Inside a table box, this plate carries the spindle and motor of a screw lift. It hangs on four M4 spacers at (±48, ±50), whose lower ends are z 0; the spindle's axis is the origin. The spindle runs in two bearings, 17 × 26 × 5, stacked down from z 0 under a retainer with M3 screws at (±14, ±12). Thrust is 113 N in use and 800 N at most, either way. A stepper 56.4 mm square and 56 long (pilot 38.1, M4 on a 47.14 square) hangs at (0, −45) with its face at z −7, and must slide 3 mm to tension its belt. Lift rods, in bushes up to 18 mm wide, pass at (±74, ±51.5), a switch cable at (−38, 34). Corner posts limit the plate to x ±86.5, walls to y ±78, and the box ends at z −64. Make 120 a year.

Bearing seat and motor face must be square to each other for the belt to run true, which asks for one rigid plate. It is milled from 6061-T6, 170 × 140 × 12 mm, and tumbled.

The 26 mm seat is bored 10 mm deep for both bearings and leaves a 2 mm lip round a 23 mm hole. At 800 N the lip shears at 800 / (π × 26 × 2) ≈ 5 MPa.

A pocket from below, 5 mm deep, puts the motor's face at z −7. Without it the motor would end at z −68, 4 mm below the box. The pocket runs out at the front edge.

The pilot and the four screws sit in slots with 3 mm of travel. From above, 7.3 mm slots keep the M4 nuts from turning, so the motor can be tightened from one side. The bush holes are 19 mm and leave only 1.5 mm to the plate's edge, but they carry nothing.

The model, in CadQuery:

```python
"""Drive plate. Its top, which is z 0 in the brief, lies at z 64 here; x and y are the brief's."""

import cadquery as cq

CLEARANCE = {3: 3.4, 4: 4.5, 5: 5.5, 6: 6.6}
LEAD_IN = 0.5


def four(a, b, centre=(0, 0)):
    return [(centre[0] + i * a, centre[1] + j * b) for i in (-1, 1) for j in (-1, 1)]


TAKE_UP, NUT_SLOT, NUT_SLOT_SEAT = 3, 7.3, 3.5  # the motor slides so far to tension its belt
RODS = four(74, 51.5)
BUSH_D = 18
LIFT_CENTRES = 45
DRIVE_TOP, DRIVE_T, LIFT_MOTOR_Z, DRIVE_POSTS = 64, 12, 57, four(48, 50)
LIFT_MOTOR_SIDE, LIFT_MOTOR_PITCH, LIFT_MOTOR_PILOT = 56.4, 47.14, 38.1  # NEMA 23
LIFT_BEARING = (17, 26, 5)  # 6803
RETAINER_SCREWS = four(14, 12)
LIFT_SENSOR_HOLE = (-38, 34)


def sliding_seat(origin, pitch, pilot, thick):
    """Slots for a motor that slides along y; its nuts lie in the wide ones, and cannot turn."""
    face = cq.Workplane("XY", origin=origin)
    pilot_slot = face.slot2D(TAKE_UP + pilot + 0.4, pilot + 0.4, 90).extrude(thick)
    screws = (
        face.rarray(pitch, pitch, 2, 2)
        .slot2D(TAKE_UP + CLEARANCE[4], CLEARANCE[4], 90)
        .extrude(thick)
    )
    nuts = (
        face.workplane(offset=NUT_SLOT_SEAT)
        .rarray(pitch, pitch, 2, 2)
        .slot2D(TAKE_UP + 2.5 + NUT_SLOT, NUT_SLOT, 90)
        .extrude(thick)
    )
    return pilot_slot, screws, nuts


low, (bore, outside, wide) = DRIVE_TOP - DRIVE_T, LIFT_BEARING
plate = (
    cq.Workplane("XY", origin=(0, -7, low))
    .box(170, 140, DRIVE_T, centered=(True, True, False))
    .edges("|Z")
    .fillet(4)
)

motor_pocket = (
    cq.Workplane("XY", origin=(0, -LIFT_CENTRES - 10, low))
    .box(LIFT_MOTOR_SIDE + 2.6, LIFT_MOTOR_SIDE + 23.6, LIFT_MOTOR_Z - low, centered=(True, True, False))
    .edges("|Z")
    .fillet(6.5)
)
plate = plate.cut(motor_pocket)
for slots in sliding_seat((0, -LIFT_CENTRES, LIFT_MOTOR_Z), LIFT_MOTOR_PITCH, LIFT_MOTOR_PILOT, DRIVE_T):
    plate = plate.cut(slots)

# the bearing's seat, with its lead-in
plate = (
    plate.faces(">Z")
    .workplane(origin=(0, 0, DRIVE_TOP))
    .cboreHole(outside - 3, outside, 2 * wide)
    .edges(cq.selectors.NearestToPointSelector((0, 0, DRIVE_TOP)))
    .chamfer(LEAD_IN)
)

plate = (
    plate.faces(">Z")
    .workplane(origin=(0, 0, DRIVE_TOP))
    .pushPoints(RODS)
    .hole(BUSH_D + 1)
    .pushPoints(DRIVE_POSTS)
    .hole(CLEARANCE[4])
    .pushPoints([LIFT_SENSOR_HOLE])
    .hole(14)
    .pushPoints(RETAINER_SCREWS)
    .hole(3)
)

result = plate
```
